A bought toggle clamp holds down the lid of a food vessel and needs a firm base on the lid's 3 mm sheet.

- The clamp's foot is 32 x 52 mm and 3 mm thick. Its two M6 screws are 36 mm apart along the 52 mm side and 8 mm inward of the foot's middle.
- The lid offers a flat brim from 260 to 313 mm radius. A 15 mm thick ring, welded under it from 281 to 316 mm radius, stiffens it. The foot's middle is at 294 mm.
- The clamp pulls down with up to 3,000 N at 325 mm radius, beyond the foot.
- The clamp's pull rod can be adjusted for a foot between 6 and 14 mm above the brim.
- Screws must not pierce the lid, which is under vacuum.
- Rinsed daily; 60 a year.

Because the clamp pulls 15 mm outside the foot, it tips about the outer edge and lifts the screws. Those lie 24 mm inside that edge, so together they take 3,000 x 15 / 24 = 1,875 N, about 940 N each. The three threads that each screw finds in the lid's 3 mm sheet would hold that, at about 5,000 N a screw, and with the ring below them the holes could end blind, without piercing the lid. But they would let brine in between sheet and ring, and the clamp needs its foot at least 6 mm above the brim.

I put a 10 mm block of stainless 304 on the brim and weld it round. An M6 x 12 screw passes the 3 mm foot and engages 9 mm, stopping 1 mm above the sheet. The threads are tapped right through the block, which is easier to clean out than a blind hole, and the lid closes them below.

The outline copies the foot, 32 x 52 mm, so no ledge collects brine, and it stays on the flat brim. Laser cutting gives the shape, with 3 mm corner radii; the edges are tumbled before welding.

The part in CadQuery (millimetres):

```python
"""Clamp lug."""

import cadquery as cq

CLAMP_PAD = (32, 52, 10)
CLAMP_SCREWS = [(-8, -18), (-8, 18)]

result = (
    cq.Workplane("XY")
    .box(*CLAMP_PAD, centered=(True, True, False))
    .edges("|Z")
    .fillet(3)
    .faces(">Z")
    .workplane(origin=(0, 0, CLAMP_PAD[2]))
    .pushPoints(CLAMP_SCREWS)
    .hole(6)
)
```
